The uppermost disc of a sealed battery lid passes 3 A from a ring below it to a nickel strip above. Take heights from the underside of its rim.

- Below: the conductive ring, 15.8 across with an 11 bore. Under that, a 6.5 mm flap bursts upward in a fault. Its gas needs at least 10 mm² to pass.
- Round the rim: a plastic gasket folds over it down to a 13.3 mm opening. The crimp holds the lid against 431 N.
- Above: the strip is spot-welded to a flat face at 1.25. Its lap reaches 2.9 mm from the axis. A 9.5 mm hole in an insulating ring surrounds that face.

The lid is dry on this side. Volume is 5 million a year.

Nickel-plated DC01 steel spot-welds well to a nickel strip and is cheap and stiff at 0.3 mm. The rim is 15.8 across, to match the ring it sits on.

A conical boss lifts the centre to 1.25 for the weld. Its flat top is about 6 mm across, which holds a lap reaching 2.9 from the axis. The hollow beneath gives the flap room to lift. The wall slopes at only 32° with 0.75 bends, so one draw raises it.

Four windows, 3.2 x 1, go through the sloping wall. Because the slope is shallow they can be punched straight down from above, without side tooling. Together they open 12 mm², more than the 10 needed. The webs between them are 3.1 wide, so 3.7 mm² of steel still carries the 3 A.

The part in OpenSCAD (millimetres):

```openscad
// Top cap.

$fn = 96;

LENGTH = 65;  // cell 18650: 18.0 to 18.6 over the sleeve, 65 over the poles
CAN_R = 9;
STEEL = 0.25;
DISC = 0.3;
PAPER = 0.15;
PLAY = 0.15;  // a side, round a disc in its pocket; the gasket's wall has half inside and half outside
BUTTON_H = 1.5;
BOARD_T = 0.8;
PARTS_ROOM = 1.5;
MOUTH_T = 0.3;
GASKET_T = 0.7;
SQUEEZED_T = 0.5;
CAP_TOP_D = 6.5;
CAP_FOOT_D = 9.5;
DISC_BEND = 0.75;
WINDOW = [3.2, 1];  // in the top cap, 12 mm2
WINDOWS = 4;
Z_WASHER = LENGTH - BUTTON_H;
Z_BUTTON = Z_WASHER - STEEL;
Z_BOARD = Z_BUTTON - BOARD_T;
Z_HOLDER = Z_BOARD - PARTS_ROOM;
Z_RIM = Z_HOLDER - PAPER;
Z_CAP = Z_RIM - MOUTH_T - SQUEEZED_T - DISC;
BORE_R = CAN_R - STEEL;
DISC_R = BORE_R - GASKET_T - PLAY;
CAP_BOSS_H = Z_HOLDER - Z_CAP - DISC;
eps = 0.01;

function arc(centre, r, from, to, steps = 16) =
    [for (i = [0:steps])
        let (a = from + (to - from) * i / steps)
        centre + r * [cos(a), sin(a)]];

function reversed(points) = [for (i = [len(points) - 1:-1:0]) points[i]];

// A flange on z = 0 with a conical boss; diameters are to the middle of the sheet.
module hat(top_d, foot_d, height, thickness, bend, flange_d) {
    low = thickness / 2;
    high = thickness / 2 + height;
    slope = atan2(height, (foot_d - top_d) / 2);
    tangent = bend * tan(slope / 2);  // from a corner of the middle line to its arc

    // one skin of the sheet, a distance above the middle line
    function skin(side) = concat(
        [[0, high + side]],
        arc([top_d / 2 - tangent, high - bend], bend + side, 90, 90 - slope),
        arc([foot_d / 2 + tangent, low + bend], bend - side, 270 - slope, 270),
        [[flange_d / 2, low + side]]
    );

    rotate_extrude()
        polygon(concat(skin(thickness / 2), reversed(skin(-thickness / 2))));
}

// A slot along y, by its overall size.
module slot(size) {
    hull()
        for (y = [-1, 1])
            translate([0, y * (size[0] - size[1]) / 2])
                circle(d = size[1]);
}

difference() {
    hat(CAP_TOP_D, CAP_FOOT_D, CAP_BOSS_H, DISC, DISC_BEND, 2 * DISC_R);
    for (i = [0:WINDOWS - 1])
        rotate(i * 360 / WINDOWS)
            translate([(CAP_TOP_D + CAP_FOOT_D) / 4, 0, -eps])
                linear_extrude(CAP_BOSS_H + DISC + 2 * eps)
                    slot(WINDOW);
}
```
